Tray of a clear one-well cell-culture plate with a loose lid. Millimetres from the footprint's centre, on the bench; x lengthwise, y backwards.
- Footprint 127.76 x 85.48, corners R1.6 to 4.8; flange 2.41 ± 0.38 high, ledge 1.27 or wider, breaks or rises allowed 12.7 from corners; rim at 14.35.
- Flat floor over 85 cm2, underside 1 up or more; 50 mL leaves 5 freeboard.
- Lid: skirt inside 123.7 x 83.2, R3, down to z 7.3; guides leave 123.05 x 82.55 at the rim; channels 2.4 wide at y -30.5 reach x ±62.8.
- Lid beneath: flat to x ±61.9, y ±41.6; ridges 1 high, 0.8 wide, centred on y ±37 (|x| 12 to 39) and x ±60.1 (|y| 9.5 to 28.5).
- Grippers press 26 N mid-end or mid-side; the rim carries 4.3 N.
- Gamma, 37 °C, ethanol wipes; 500,000 a year.

The tray must be clear, survive gamma and be made by the half million, so it is injection moulded in medical polystyrene.

One drafted wall, 122.8 x 82.3 mm at the foot, fits inside the lid and leaves a 1.59 mm ledge on the long sides. The 120.5 x 80 mm well gives 95 cm2 flat. The 1.2 mm floor stands 2.3 mm up, and 50 mL leaves 5.7 mm.

A rib 1.6 mm wide on each short wall enters the lid's channel with 0.4 mm of play. It stops 0.5 mm below the rim, so the skirt finds the rim first.

Pads 22 mm wide and 6.1 mm high give grippers a taller face. The notch beside the left one keeps the gate's stub inside the footprint. The pips near the corners rise 0.3 mm, within the flange's tolerance of 0.38 mm.

Flange and pads are cored to 1.2 mm. Twelve gussets in the foot stand on the lid beneath; eight face its ridges with 0.7 mm of play, and their noses are chamfered to find them. The grip load still needs a test, above all on the low long sides.

The model, in build123d:

```python
"""Base. The tray, standing on z = 0."""

from build123d import *

FOOT_L, FOOT_W, FOOT_R = 127.76, 85.48, 2
HEIGHT = 14.35
FLANGE_H, PAD_H = 2.41, 6.1  # the short and medium heights of ANSI/SLAS 3
BODY_L, BODY_W, BODY_R = 122.8, 82.3, 3
BLEND = 0.3  # inside corners
EDGE = 0.2  # round on the rim
LEAD_IN = 0.5  # chamfer in the foot's mouth and on the gussets' noses, round on the keys
RIB_W = 0.8  # gussets and ridges
WALL = 1.2  # floor, ledges and lips
DRAFT, INNER_DRAFT = 0.5, 1
WELL_L, WELL_W, WELL_R = 120.5, 80, 1.8  # 96 cm2 of floor
FLOOR_Z = 3.5  # top of the floor
PAD_W, PAD_R = 22, 0.8
NOTCH_W, NOTCH_D, NOTCH_R = 9, 1.5, 0.5  # in front of each pad
KEY_Y, KEY_W, KEY_OUT = -30.5, 1.6, 1
GUSSET_X = 50.5
STACK_X, STACK_Y = 35, 25  # the gussets that take the ridges of the lid beneath
STACK_PLAY = 0.7  # a side
PIP_X, PIP_Y, PIP_D, PIP_H, PIP_DRAFT = 62.7, 38, 1, 0.3, 10
RIDGE_Y = 37
NOTCH_X, NOTCH_Y = FOOT_L / 2 - NOTCH_D, -(PAD_W + NOTCH_W) / 2  # middle of a notch's back
KEY_X = BODY_L / 2 + KEY_OUT - KEY_W / 2  # centre of the key's round nose
KEY_H = HEIGHT - LEAD_IN  # the rim centres the skirt before the keys enter
SOCKET_X, SOCKET_Y = NOTCH_X - WALL, RIDGE_Y + RIB_W / 2 + STACK_PLAY  # noses of the gussets


def four(x, y):
    """Four places, symmetric about both axes."""
    return GridLocations(2 * x, 2 * y, 2, 2)


def faces_at(piece, z):
    """The level faces at height z."""
    return piece.faces().filter_by(Plane.XY).filter_by_position(Axis.Z, z - 0.01, z + 0.01)


notches = Locations((-FOOT_L / 2, NOTCH_Y), (FOOT_L / 2, NOTCH_Y))
with BuildPart() as base:
    # Wall
    with BuildSketch():
        RectangleRounded(BODY_L, BODY_W, BODY_R)
    extrude(amount=HEIGHT, taper=DRAFT)

    # Flange all round, with a notch in front of each grip pad; the pad forms the notch's rear side
    with BuildSketch() as foot:
        RectangleRounded(FOOT_L, FOOT_W, FOOT_R)
        with notches, Locations((0, WALL)):
            Rectangle(2 * NOTCH_D, NOTCH_W + 2 * WALL, mode=Mode.SUBTRACT)
        fillet(foot.vertices().filter_by_position(Axis.Y, NOTCH_Y - NOTCH_W, NOTCH_Y), NOTCH_R)
    extrude(amount=FLANGE_H, taper=DRAFT)
    fillet(faces_at(base, FLANGE_H)[0].inner_wires()[0].edges(), BLEND)

    # A key rib with a domed top on each short end
    with BuildPart() as keys:
        with BuildSketch(), Locations((0, KEY_Y)):
            SlotCenterToCenter(2 * KEY_X, KEY_W)
        extrude(amount=KEY_H, taper=DRAFT)
        fillet(faces_at(keys, KEY_H).edges(), LEAD_IN)

    # Grip pads, and a pip near each corner
    with BuildSketch():
        RectangleRounded(FOOT_L, PAD_W, PAD_R)
    extrude(amount=PAD_H, taper=DRAFT)
    fillet(faces_at(base, PAD_H).edges().sort_by_distance((0, 0, PAD_H))[:2], BLEND)
    with BuildSketch(Plane.XY.offset(FLANGE_H)), four(PIP_X, PIP_Y):
        Circle(PIP_D / 2)
    extrude(amount=PIP_H, taper=PIP_DRAFT)

    # Well. Cells attach only once its floor is plasma-treated; that and gamma sterilising are done outside the shop
    with BuildSketch(Plane.XY.offset(FLOOR_Z)):
        RectangleRounded(WELL_L, WELL_W, WELL_R)
    extrude(amount=HEIGHT, taper=-INNER_DRAFT, mode=Mode.SUBTRACT)
    fillet(faces_at(base, FLOOR_Z).edges(), BLEND)
    fillet(faces_at(base, HEIGHT).edges(), EDGE)

    # Flange cored from below, with a chamfered mouth
    with BuildSketch():
        RectangleRounded(FOOT_L - 2 * WALL, FOOT_W - 2 * WALL, FOOT_R - WALL)
        with notches:
            RectangleRounded(2 * (NOTCH_D + WALL), NOTCH_W + 2 * WALL, WALL, mode=Mode.SUBTRACT)
    extrude(amount=FLANGE_H - WALL, taper=INNER_DRAFT, mode=Mode.SUBTRACT)
    fillet(faces_at(base, FLANGE_H - WALL).edges(), BLEND)
    chamfer(faces_at(base, 0)[0].inner_wires()[0].edges(), LEAD_IN)

    # Hollow under the floor, which keeps it off the bench
    with BuildSketch():
        RectangleRounded(WELL_L, WELL_W, WELL_R)
    extrude(amount=FLOOR_Z - WALL, taper=INNER_DRAFT, mode=Mode.SUBTRACT)
    fillet(faces_at(base, FLOOR_Z - WALL).edges(), BLEND)

    # Grip pads cored from below
    with BuildSketch():
        Rectangle(FOOT_L - 2 * WALL, PAD_W - 2 * WALL)
        Rectangle(BODY_L, PAD_W, mode=Mode.SUBTRACT)
    extrude(amount=PAD_H - WALL, taper=INNER_DRAFT, mode=Mode.SUBTRACT)
    fillet(faces_at(base, PAD_H - WALL).edges(), BLEND)

    # Gussets in the foot: in a stack they stand on the lid beneath, and their chamfered noses take its ridges
    with BuildPart() as gussets:
        with BuildSketch(Plane.XY.offset(FLOOR_Z - WALL)):
            for x in (STACK_X, GUSSET_X):
                with GridLocations(2 * x, 0, 2, 1):
                    Rectangle(RIB_W, FOOT_W - WALL / 2)
            with GridLocations(0, 2 * STACK_Y, 1, 2):
                Rectangle(FOOT_L - WALL / 2, RIB_W)
            Rectangle(2 * SOCKET_X, 2 * SOCKET_Y, mode=Mode.SUBTRACT)
        extrude(amount=WALL - FLOOR_Z, taper=INNER_DRAFT)
        chamfer([sole.edges().sort_by_distance((0, 0, 0)).filter_by(lambda edge: edge.length < RIB_W)[0]
                 for sole in faces_at(gussets, 0)], LEAD_IN)

result = base.part
```
